- Hangs a glass lifter from its swivel; joined to the top of an upright steel arm.
- Datum: the arm's upper rear corner. The top face runs 65 mm forward from it, the rear face 63 mm down.
- A 12 mm pin must fit at three places, 61 mm above the datum and 27, 53 and 79 mm behind it, to suit light, heavy and thick panes.
- The pin sits in a fork with an 11 mm gap, whose root is 21 mm above the pin.
- An M20 air union with 24 mm nuts passes through sideways, 37 mm forward of the datum and 22 mm up.
- Load: 0.96 kN upward at any pin place, with the pane swinging.
- 150 a year, for dry workshops.

All the interfaces lie in one plane, so a flat laser-cut plate does the job. At 10 mm thick it leaves 0.5 mm each side in the fork. The pin bears on it with 960 / (12 × 10) = 8 MPa, so S355 has ample reserve for swinging.

The plate hooks over the arm: 61 mm of its edge lies on the top face and 54 mm runs down the rear face. Welds along both edges resist the tipping moment as a couple. The lower edge slopes from the foot of that tail to the nose, so the plate is deepest at the arm.

Material reaches 17 mm above the pin line. That clears the fork's root by 4 mm and leaves 10.75 mm over each 12.5 mm hole. The union gets a 20.5 mm hole.

The model, in FreeCAD:

```python
"""Head. The origin is the centre of the first pin hole, x to the rear and y up; the arm's upper rear corner lies at (-27, -61).
The first hole takes panes to 32 kg, the second all others to 75 kg: the arm hangs within 4 degrees of plumb loaded, and 6 empty.
The third is for thick insulating units, whose weight lies further out."""

import math
import FreeCAD as App
import Part
from FreeCAD import Vector

M20_FINE_CLEAR = 20.5
BEAM_Z = 460
ARM_Y = -102
ARM_TOP = 672
ARM_DEPTH = 65
ARM_CAP_T = 8
HANG_Y, PIN_Z = -10, 1201
HEAD_T, HEAD_NOSE, HEAD_HOLES, HEAD_PITCH, HEAD_HOLE_D = 10, 17, 3, 26, 12.5
HEAD_BROW, HEAD_TAIL, INLET_AT = Vector(-88, -20, 0), -115, Vector(-64, -39, 0)
UP = Vector(0, 0, 1)


def tangent(point, centre, r, hand):
    """Where a line from the point touches the circle."""
    dx, dy = point.x - centre.x, point.y - centre.y
    angle = math.atan2(dy, dx) + hand * math.acos(r / math.hypot(dx, dy))
    return centre + Vector(r * math.cos(angle), r * math.sin(angle), 0)


ARM = Vector(0, ARM_Y, BEAM_Z)
HEAD = Vector(0, HANG_Y, PIN_Z)

corner = ARM + Vector(0, ARM_DEPTH, ARM_TOP + ARM_CAP_T) - HEAD
nose, tail = Vector((HEAD_HOLES - 1) * HEAD_PITCH, 0, 0), Vector(corner.y + 6, HEAD_TAIL, 0)

points = [
    tangent(tail, nose, HEAD_NOSE, 1),
    tail,
    Vector(corner.y, HEAD_TAIL, 0),
    Vector(corner.y, corner.z, 0),
    Vector(HEAD_BROW.x, corner.z, 0),
    HEAD_BROW,
    Vector(corner.y, HEAD_NOSE, 0),
    Vector(nose.x, HEAD_NOSE, 0),
]
edge = Part.makePolygon(points)
arc = Part.Arc(points[-1], nose + Vector(HEAD_NOSE, 0, 0), points[0]).toShape()
outline = Part.Face(Part.Wire(edge.Edges + [arc]))
head = outline.extrude(UP * HEAD_T)

# Upright edges at the brow and above it
brow_edges = [e for e in head.Edges
              if e.BoundBox.ZLength > HEAD_T / 2
              and e.CenterOfMass.x < 0 and e.CenterOfMass.y > HEAD_BROW.y - 0.1]
head = head.makeFillet(20, brow_edges)

holes = [Part.makeCylinder(HEAD_HOLE_D / 2, HEAD_T, Vector(k * HEAD_PITCH, 0, 0)) for k in range(HEAD_HOLES)]
holes.append(Part.makeCylinder(M20_FINE_CLEAR / 2, HEAD_T, INLET_AT))
head = head.cut(holes)

result = head
Part.show(result)
```
